- Where it goes: upright between the two plates of a drone's centre frame, beside an arm tube, to stop the plates sliding over each other when the arm bends.
- Plates: 1.52 mm thick, inner faces 34 mm apart. Each has two slots of 8.2 x 2.3 mm, 21 mm between centres.
- Clamps: one at each end, with 45 mm between their faces, centred on the slots. Each is slit on the other side of the arm tube, where its bolt draws it shut.
- Arm tube: its surface is 4.5 mm from the slots' centre line.
- Load in flight: 505 N of shear between the clamps, which puts 727 N along each plate. A hard landing on one leg brings 2.8 times as much; the part may then dent, but must hold.
- The plates are bolted down on the clamps, and the part must not hold them apart.
- Salt air inside a closed hull.
- 160 a year.

This is a shear panel, so flat sheet is enough. I laser-cut it from 1.9 mm 6061-T6, which enters the slots with 0.2 mm on each face, and anodise it.

The body is 44.6 x 33.8 mm. It stays 0.2 mm short of each clamp and, in height, 0.2 mm under the plates' gap, so the bolts close on the clamps and not on the web.

Two 8 mm tabs a side reach 1.42 mm into each plate and end just under its outer face. Their 0.5 mm corners leave 0.92 mm of that to bear. If the web takes all 727 N, each tab bears with 364 / (1.9 x 0.92) = 208 MPa, three quarters of the alloy's yield. That bearing, not the panel, is the tightest point. In the hard landing the tabs' edges dent, but their roots see only 2.8 x 364 / (8 x 1.9) = 67 MPa of shear, and hold.

The middle can therefore lose a 20 mm hole. Across it, 13.8 x 1.9 mm remain, and 505 N gives 19 MPa.

The part in build123d (millimetres):

```python
"""Arm web."""

from build123d import *

SHEET = 1.52
THICK_SHEET = 1.9
CLAMP_H = 17
TUBE_CLAMP = (47, 6)
ROOT_CLAMPS = (31, 82)
WEB_PLAY, WEB_TAB, WEB_TAB_PITCH = 0.2, 8, 21
PLATE_TOP = CLAMP_H + SHEET


def arm_web_outline():
    """Tabbed into both plates, it carries the shear of an arm's moment; it stands on the clamps' closed side, and leaves their slits free to shut."""
    with BuildSketch() as web:
        RectangleRounded(ROOT_CLAMPS[1] - ROOT_CLAMPS[0] - TUBE_CLAMP[1] - 2 * WEB_PLAY, 2 * CLAMP_H - WEB_PLAY, 1)
        with GridLocations(WEB_TAB_PITCH, 0, 2, 1):
            RectangleRounded(WEB_TAB, 2 * PLATE_TOP - WEB_PLAY, 0.5)
        Circle(10, mode=Mode.SUBTRACT)
    return web.sketch


with BuildPart() as web:
    extrude(arm_web_outline(), amount=THICK_SHEET / 2, both=True)

result = web.part
```
